At each end of a carriage, one end of the drive belt is held and a shock absorber mounted; one part does both. Heights are from the belt's tooth land, x from the centreline.
- Belt: AT5, 25 mm wide, 1.5 mm thick behind the teeth, pulling up to 1,400 N.
- A toothed clamp, 42 x 40 mm, presses from below, with M4 threads at x ±16.5, 20 mm apart lengthwise.
- Carriage: end face with M5 threads at x ±26, height 7.5; top at height 14.1 with M6 threads at x ±19, 12 mm in from the end.
- One of the two anchors must draw the belt in by 15 mm. Its screws should not be bent.
- Absorber: M14 x 1.5, 90 mm long, at x 0, height 10.1. It reaches back into a 17 mm slot in the carriage, takes 1,500 N toward the carriage, and must be locked.
- 400 a year, one design for both ends.

Belt pull and absorber blow act at different heights, and on two long M5 screws alone the block would tip. So a forked tongue, 36 mm long and 7.9 mm thick, lies on top of the carriage. Its slots let the M6 screws stay in place over the 15 mm of adjustment. Once tightened, two M6 at some 6 kN each hold about 1,800 N by friction at 0.15, more than the blow, and the draw screws only pull.

The body is 66 x 40 x 22 mm. 40 mm grip eight teeth. The bed for the belt's back is 1.35 mm deep, so the 1.5 mm belt is squeezed by 0.15 mm.

The absorber screws into an M14 x 1.5 thread through the block, which leaves 1.8 mm over the belt's bed, and the fork opens 17 mm round its body. An M5 thread from above takes its locking screw. I mill the part from 6061-T6 flat bar, then tumble and anodise it.

The part in CadQuery (millimetres):

```python
"""Belt anchor."""

import math
import cadquery as cq

BOTH = (-1, 1)
CLEAR = {3: 3.4, 4: 4.5, 5: 5.5, 6: 6.6}

BELT_W, BELT_TEETH, BELT_BODY, BELT_CORD = 25, 32, 1.5, 0.61  # AT5
TOOTH_PITCH = 5
BELT_PLAY, BELT_SQUEEZE = 0.6, 0.15  # in a clamp: across, and off its thickness
X_PULLEY_R = BELT_TEETH * TOOTH_PITCH / math.tau
BEAM = 54
RAIL_Z = BEAM / 2
GUIDE_W, GUIDE_LIFT, GUIDE_PLATE = 18, 23, 15
PULLEY_Z = 35
CARRIAGE_Z = RAIL_Z + GUIDE_W / 2 + GUIDE_LIFT
X_LAND = PULLEY_Z + X_PULLEY_R - BELT_CORD
ANCHOR_W, ANCHOR_L, ANCHOR_T, TAKE_UP = 66, 40, 22, 15
TONGUE_L, TONGUE_Z, TONGUE_SCREW_X, TONGUE_SCREW_Y = 36, CARRIAGE_Z + GUIDE_PLATE - X_LAND, 19, 12
PULL_X, PULL_Z = 26, 7.5  # tension screws
CAP_SEAT = (9.5, 5.5)
CLAMP_GRIP = 7.1
CLAMP_SCREWS = (33, 20)
ABSORBER_D = 14
ABSORBER_Z = 70
ABSORBER_ROOM_W = 17
LOCK_D = 5
LOCK_L = 5

TONGUE_W = (ANCHOR_W - ABSORBER_ROOM_W) / 2
TONGUE_X = (ANCHOR_W + ABSORBER_ROOM_W) / 4

tongues = (
    cq.Workplane("XY", origin=(0, 0, TONGUE_Z))
    .pushPoints([(k * TONGUE_X, -TONGUE_L / 2) for k in BOTH])
    .rect(TONGUE_W, TONGUE_L)
    .extrude(ANCHOR_T - TONGUE_Z)
)

slots = (
    cq.Workplane("XY")
    .pushPoints([(k * TONGUE_SCREW_X, -TONGUE_SCREW_Y - TAKE_UP / 2) for k in BOTH])
    .slot2D(TAKE_UP + CLEAR[6], CLEAR[6], 90)
    .extrude(ANCHOR_T)
)

# For the belt's back, along y.
bed = cq.Workplane("XY").box(
    BELT_W + BELT_PLAY, 2 * ANCHOR_L, BELT_BODY - BELT_SQUEEZE, centered=(True, True, False)
)

top = cq.Workplane("XY", origin=(0, ANCHOR_L / 2, ANCHOR_T))
end = cq.Workplane("ZX", origin=(0, ANCHOR_L, 0))  # local x is up

anchor = (
    cq.Workplane("XY")
    .box(ANCHOR_W, ANCHOR_L, ANCHOR_T, centered=(True, False, False))
    .union(tongues)
    .cut(slots)
    .cut(bed)
    # clamp
    .copyWorkplane(top)
    .rarray(*CLAMP_SCREWS, 2, 2)
    .cboreHole(CLEAR[4], 7.5, ANCHOR_T - CLAMP_GRIP)
    # pull
    .copyWorkplane(end)
    .pushPoints([(PULL_Z, k * PULL_X) for k in BOTH])
    .cboreHole(CLEAR[5], *CAP_SEAT)
    # absorber
    .copyWorkplane(end)
    .pushPoints([(ABSORBER_Z - X_LAND, 0)])
    .hole(ABSORBER_D, ANCHOR_L)
    # lock
    .copyWorkplane(top)
    .pushPoints([(0, 0)])
    .hole(LOCK_D, LOCK_L + 1)
)

result = anchor
```
